- Joins the top of a steel bellows to the copper stem that it seals, in a vacuum interrupter.
- Stem: a 50 mm collar with a flat underside, the datum. A 45.9 mm spigot reaches 1.2 mm below it.
- Bellows: 50 mm outside, 37 mm inside, its end face 1.4 mm below the datum. It must be held central.
- Both joints are brazed at 870 °C, each with 0.1 mm of filler, and must be vacuum-tight.
- A shield of 56.4 mm bore surrounds the ring. It closes 2 mm above the datum, with an inside corner radius of 4 mm.
- The bellows pushes or pulls with up to 100 N through 25,000 strokes.
- Make 20,000 a year.

This ring is a small adapter: one face locates on the stem, the other locates the bellows. 304L expands much like both copper and the bellows' own steel, so cooling from the braze strains neither joint much.

I blank it from 2 mm sheet, 53 outside, which clears the surrounding shield's straight wall by 1.7 and its rounded corner by 1.0. The bore and socket are then turned, and nickel plating helps the filler to wet.

The 46 bore fits the stem's spigot with 0.1 play on diameter. On the other face a socket 50.1 across and 0.8 deep takes the cuff. Filler can then lap the cuff on its end and round its rim, a longer path for any leak than a butt joint. The ledge between the two joints is 1.2 thick, and the wall round the socket is 1.45.

The model, in build123d:

```python
"""Bellows end ring, drawn upside down: the face that meets the stem's collar lies on z = 0, 0.1 below the datum, and +Z points down to the bellows."""

from build123d import *

BRAZE_PLAY = 0.1
CUP_T = 2
SPIGOT_D = 46
BELLOWS_D = 50
SOCKET_DEPTH, END_RING_D = 0.8, 53  # the socket centres the bellows' cuff, and laps it on its rim and its end
LEDGE_T = CUP_T - SOCKET_DEPTH  # under a cuff; the spigot in it is as high
UP = (Align.CENTER, Align.CENTER, Align.MIN)


def make_ring(d, bore, thickness):
    with BuildPart() as ring:
        with BuildSketch():
            Circle(d / 2)
            Circle(bore / 2, mode=Mode.SUBTRACT)
        extrude(amount=thickness)
    return ring.part


plate = make_ring(END_RING_D, SPIGOT_D, CUP_T)

with BuildPart() as seat:
    add(plate)
    with Locations((0, 0, LEDGE_T)):
        Cylinder((BELLOWS_D + BRAZE_PLAY) / 2, CUP_T, align=UP, mode=Mode.SUBTRACT)

result = seat.part
```
